The thumb button of our pipette does two jobs: pressed, it drives the pistons; turned, it sets the volume. One rod must carry both motions down through the mechanism. It goes in from below, with its collar already on.

Heights are from the collar's top face, with the plunger up at 300 µL.

| Neighbour | Interface | Height, mm |
|---|---|---|
| Collar, 7.5 mm across | bore 2.5 mm, 5.5 mm deep | 0, downward |
| Volume screw | bore 3.6 mm, then hexagon socket 3.05 mm across flats | socket 19.6 to 26.5 |
| Units wheel | hexagon socket 3.05 mm | 45.3 to 50.3 |
| Button, PVDF | blind hexagon socket 2.91 mm | 73.25 to 84.25 |

The rod slides 18 mm through screw and wheel while they stand still, and turns both. Thumb force is up to 40 N. Turning takes about 63 N mm, an estimate. The button must not pull off.

Steam reaches it at 121 °C. We need 4,000 a year.

A rod that slides through two parts and turns them needs one constant section that is not round. Drawn hexagon bar, 3 mm across flats, has it already, with 0.05 mm of play in the sockets. The rod is sawn from that bar, and only its ends are turned. Stainless 303 cuts well and bears steam.

The lower end is a knurled spigot, 2.56 mm by 4 mm, pressed into the collar's 2.5 mm bore. The hexagon's shoulder lands on the collar and takes the thumb's push, so the press does not: 40 / (7.8 - 4.9) = 14 MPa.

The upper end must first pass through both sockets, so nothing on it may stand out. A groove 0.8 mm wide and 2.6 mm in diameter, 1.5 mm from the end, leaves an edge that acts as a barb in the button's tighter socket. The tip is tapered to start it.

The rod is 88.25 mm long. Nothing guides its upper end but the thumb. Even fixed only at the collar and free at the button it would buckle only near π² x 193,000 x 4.87 / (2 x 88.25)² = 298 N, over seven times the thumb's 40 N.

The part in build123d (millimetres):

```python
"""Plunger rod. X runs up the rod from the spigot's lower end, 4 mm below the collar's top face."""

from build123d import *

CUT = Mode.SUBTRACT
OVERRUN = 0.25
VOLUME_NUT_X = 149.5
STOP_L = 2.5
SCREW_X = VOLUME_NUT_X - OVERRUN - STOP_L
ROD_AF = 3
ROD_END_D = 2.5
ROD_END_L = 4
ROD_X = SCREW_X - ROD_END_L
BUTTON_X = 220
SOCKET_L = 11
BARB_GROOVE = (1.5, 0.8, 2.6)


def across(x):
    """The plane square to the pipette's axis at x; its own x and y are Y and Z."""
    return Plane.YZ.offset(x)


def turned(*outline, mode=Mode.ADD, at=Pos()):
    """Revolves an outline of (x, radius) about the X axis."""
    with BuildSketch() as section:
        Polygon(*outline, align=None)
    return add_solid(at * revolve(section.sketch, Axis.X, mode=Mode.PRIVATE), mode)


def add_solid(solid, mode):
    return solid if mode == Mode.PRIVATE else add(solid, mode=mode)


def hexagon(af, x0, x1, mode=Mode.ADD):
    with BuildSketch(across(x0)) as section:
        RegularPolygon(af / 2, 6, major_radius=False)
    extrude(section.sketch, x1 - x0, mode=mode)


def rod_end():
    r = ROD_END_D / 2 + 0.03
    return [(0, 0), (0, r - 0.2), (0.3, r), (ROD_END_L, r), (ROD_END_L, 0)]


length, (back, width, d) = BUTTON_X + SOCKET_L - ROD_X, BARB_GROOVE
with BuildPart() as rod:  # the round end is knurled; the groove's edge is a barb in the button
    hexagon(ROD_AF, ROD_END_L, length)
    turned(*rod_end())
    turned((length - back, d / 2), (length - back, 2), (length - back - width, 2), (length - back - width, d / 2), mode=CUT)
    turned((length, d / 2), (length, 2), (length - 1, 2), mode=CUT)

result = rod.part
```
